- Covers the front half of a low robot; takes knocks, and lifts straight off for service.
- Datum: the floor midway between the drive wheels; x right, y forward, z up.
- Skirt below: sides at x ±318, front arc R 453, top z 59. A bumper stands 12 mm proud of it.
- M6 posts: (±288, 126), top z 215; (±235, 325), top z 158.
- A lifting platform, 343 x 443, centred on (0, 34), passes through the top. A plate, 640 across and centred on the datum, turns above, its underside at z 235.
- Scanner at (0, 406), 64 mm across. It looks out between z 171 and 201 and needs 220 degrees.
- These stay on the frame: wheel arches, R 111 about y 0, z 88; stop-button panels, 460 apart, z 60 to 128, each 52 wide with a round head, R 26 about z 82, and a round-topped lobe 24 wide above it.
- Corner lamps: 96 x 30, z 82.
- The rear cover meets it at y 0.
- 200 a year.

A cover this large, at 200 a year, suits vacuum forming: one-sided mould, ABS sheet, then trimming on a router. The sheet starts at 6 mm and is planned to end at about 3. All sides lean in by at least 1 degree, so the part leaves the mould.

The scanner sets the shape. In front, the top drops to a deck at z 161, 10 mm under the lowest beam. The upper band starts behind it on an arc of about R 370, which leaves about 230 degrees free. The scanner's head comes up through a 68 mm hole.

The openings for wheel arches and stop buttons leave 1 mm round those parts and are open at the bottom, so the shell lifts off without touching them. The plate above must be unscrewed first: at 640 mm across it can't pass the platform's opening, and it covers the screws on the two tall posts. The platform's opening is 352 mm wide.

The lower edge stands only 2 mm outside the skirt, so the bumper meets obstacles first. The top, at z 218, rests on the two tall posts and leaves 17 mm under the plate. A sloping crease sets the upper band in by 6 mm.

The part in CadQuery (millimetres):

```python
"""Front shell."""

from math import asin, atan2, cos, degrees, radians, sin, sqrt, tan
import cadquery as cq

LENGTH, WIDTH, HEIGHT = 930, 660, 250
BUMPER_DEPTH = 12
END_R, SIDE, CORNER_R = LENGTH / 2 - BUMPER_DEPTH, WIDTH / 2 - BUMPER_DEPTH, 40  # the skirt's outside; insets count from it
CORNER_X = SIDE - CORNER_R
CORNER_Y = sqrt((END_R - CORNER_R) ** 2 - CORNER_X**2)
SIDES = (1, -1)  # right, left
CLEAR = {3: 3.4, 4: 4.5, 5: 5.5, 6: 6.6, 8: 9, 10: 11, 12: 13.5}  # ISO 273 medium
SHELL_BOTTOM, SHELL_TOP, SHELL_WALL = 60, 218, 3
SHELL_INSET, SHELL_DRAFT, SHELL_EDGE_R = -2, 1, 11
CREASE_Z, CREASE_HEIGHT, CREASE_INSET, CREASE_R = 151, 17, 6, 20
NOSE_TOP = 161  # the low front deck that the scanner looks over
BROW_R, BROW_FOOT_R = 373, 6  # front of the upper band
SEAM, SHELL_GAP = 1.5, 1
ARCH_Z = 88
ARCH_OUTER_R = 111
LENS_WIDTH, LENS_HEIGHT, LENS_R, LENS_Z, LENS_ANGLE = 96, 30, 4, 82, 26
STOP_SPACING, STOP_Z = 460, 82  # a pair at each end
STOP_ANGLE = degrees(asin(STOP_SPACING / 2 / END_R))
STOP_WIDTH = 52
LOBE_RISE = 34
LOBE_D = 24
DECK_Z = 200
DECK_WIDTH = 340
DECK_LENGTH = 440
DECK_Y = 34
DECK_R = 30
DUST_GAP = 6
SHELL_POSTS = [(288, 126), (288, -134), (190, -362)]
NOSE_POST = (235, 325)
SCANNER_Y = 406
SCANNER_HEAD = (64, 55)


def outline(inset, end_r=END_R):
    """The robot's plan: arcs about the centre, straight sides, round corners."""
    return (
        cq.Sketch()
        .circle(end_r - inset)
        .rect(2 * (SIDE - inset), LENGTH, mode="i")
        .vertices()
        .fillet(CORNER_R - inset)
    )


def rounded_box(width, height, radius):
    return cq.Sketch().rect(width, height).vertices().fillet(radius)


def bores(points, d, z0, z1):
    """Cylinders along z from z0 to z1, to cut holes with."""
    return cq.Workplane("XY", origin=(0, 0, z0)).pushPoints(points).circle(d / 2).extrude(z1 - z0)


def upright(x, y, z, way):
    """A workplane facing the level direction way, y up."""
    return cq.Workplane(cq.Plane(origin=(x, y, z), xDir=(-way[1], way[0], 0), normal=(way[0], way[1], 0)))


def corner_place(side, z):
    """At a front corner of the body, z pointing out through its light, y up."""
    way = (side * cos(radians(LENS_ANGLE)), sin(radians(LENS_ANGLE)))
    return upright(side * CORNER_X, CORNER_Y, z, way)


def stop_place(side, radius):
    """On the front end's arc, z pointing outward, y up."""
    way = (side * sin(radians(STOP_ANGLE)), cos(radians(STOP_ANGLE)))
    return upright(way[0] * radius, way[1] * radius, STOP_Z, way)


def shell_body(end_r, wall=0):
    """Lower band, crease and upper band as one solid; with a wall, the room inside."""
    lean = tan(radians(SHELL_DRAFT))
    slope = atan2(CREASE_INSET, CREASE_HEIGHT)
    crease = CREASE_Z - wall * tan(slope / 2)
    body = (
        cq.Workplane("XY", origin=(0, 0, SHELL_BOTTOM - wall))
        .placeSketch(outline(SHELL_INSET + wall - wall * lean, end_r))
        .extrude(crease - SHELL_BOTTOM + wall, taper=SHELL_DRAFT)
        .faces(">Z")
        .extrude(CREASE_HEIGHT, taper=degrees(slope))
        .faces(">Z")
        .extrude(SHELL_TOP - wall - crease - CREASE_HEIGHT, taper=SHELL_DRAFT)
    )
    for z, r in ((SHELL_TOP - wall, SHELL_EDGE_R - wall), (crease + CREASE_HEIGHT, CREASE_R + wall), (crease, CREASE_R - wall)):
        body = body.edges().filter(lambda e: abs(e.Center().z - z) < 0.01).fillet(r)
    return body


def front_body(wall=0):
    """The same with the upper band drawn back behind the scanner's deck."""
    brow_foot = cq.Vertex.makeVertex(0, BROW_R, NOSE_TOP)
    return (
        cq.Workplane("XY", origin=(0, 0, SHELL_BOTTOM - wall))
        .placeSketch(outline(SHELL_INSET + wall - wall * tan(radians(SHELL_DRAFT))))
        .extrude(NOSE_TOP - SHELL_BOTTOM, taper=SHELL_DRAFT)
        .faces(">Z")
        .edges()
        .fillet(SHELL_EDGE_R - wall)
        .union(shell_body(BROW_R, wall))
        .edges()
        .filter(lambda e: abs(e.Center().z - (NOSE_TOP - wall)) < 0.01)
        .sort(lambda e: e.distance(brow_foot))[0]
        .fillet(BROW_FOOT_R + wall)
    )


def keyhole(place, grow, drop, fillet_r=2):
    """Outline of a stop holder about its stop button."""
    r, lobe = STOP_WIDTH / 2 + grow, LOBE_D / 2 + grow
    # where the fillets between the lobe and the round meet both
    neck = sqrt((r + fillet_r) ** 2 - (lobe + fillet_r) ** 2)
    x, y = (lobe + fillet_r) * r / (r + fillet_r), neck * r / (r + fillet_r)
    return (
        place.moveTo(-r, -drop)
        .lineTo(r, -drop)
        .lineTo(r, 0)
        .tangentArcPoint((x, y), relative=False)
        .tangentArcPoint((lobe, neck), relative=False)
        .lineTo(lobe, LOBE_RISE)
        .threePointArc((0, LOBE_RISE + lobe), (-lobe, LOBE_RISE))
        .lineTo(-lobe, neck)
        .tangentArcPoint((-x, y), relative=False)
        .tangentArcPoint((-r, 0), relative=False)
        .close()
    )


SHELL_HOLE, SCANNER_HOLE = CLEAR[6] + 1, SCANNER_HEAD[0] + 4 * SHELL_GAP

# the front half, from the seam on
front = cq.Workplane("XY", origin=(0, SEAM / 2, 0)).box(WIDTH, LENGTH, HEIGHT, centered=(True, False, False))
shell = front_body().cut(front_body(SHELL_WALL)).intersect(front)

# wheel arches
arch_r = ARCH_OUTER_R + SHELL_GAP
arch = (
    cq.Workplane("YZ", origin=(-WIDTH, 0, ARCH_Z))
    .moveTo(arch_r, 0)
    .lineTo(arch_r, -ARCH_Z)
    .lineTo(-arch_r, -ARCH_Z)
    .lineTo(-arch_r, 0)
    .threePointArc((0, arch_r), (arch_r, 0))
    .close()
    .extrude(2 * WIDTH)
)
shell = shell.cut(arch)

# the carriage's opening
carriage_opening = (
    cq.Workplane("XY", origin=(0, DECK_Y, DECK_Z))
    .placeSketch(rounded_box(DECK_WIDTH + 2 * DUST_GAP, DECK_LENGTH + 2 * DUST_GAP, DECK_R + DUST_GAP))
    .extrude(HEIGHT)
)
shell = shell.cut(carriage_opening)

# two lights and two stops
for side in SIDES:
    window = rounded_box(LENS_WIDTH, LENS_HEIGHT, LENS_R)
    shell = shell.cut(corner_place(side, LENS_Z).placeSketch(window).extrude(2 * CORNER_R))
    stop = keyhole(stop_place(side, END_R - BUMPER_DEPTH), SHELL_GAP, STOP_Z).extrude(2 * BUMPER_DEPTH)
    shell = shell.cut(stop)

# screw holes and the scanner's hole
screws = [(side * x, y) for x, y in (SHELL_POSTS[0], NOSE_POST) for side in SIDES]
shell = shell.cut(bores(screws, SHELL_HOLE, SHELL_BOTTOM, HEIGHT))
shell = shell.cut(bores([(0, SCANNER_Y)], SCANNER_HOLE, SHELL_BOTTOM, HEIGHT))

result = shell
```
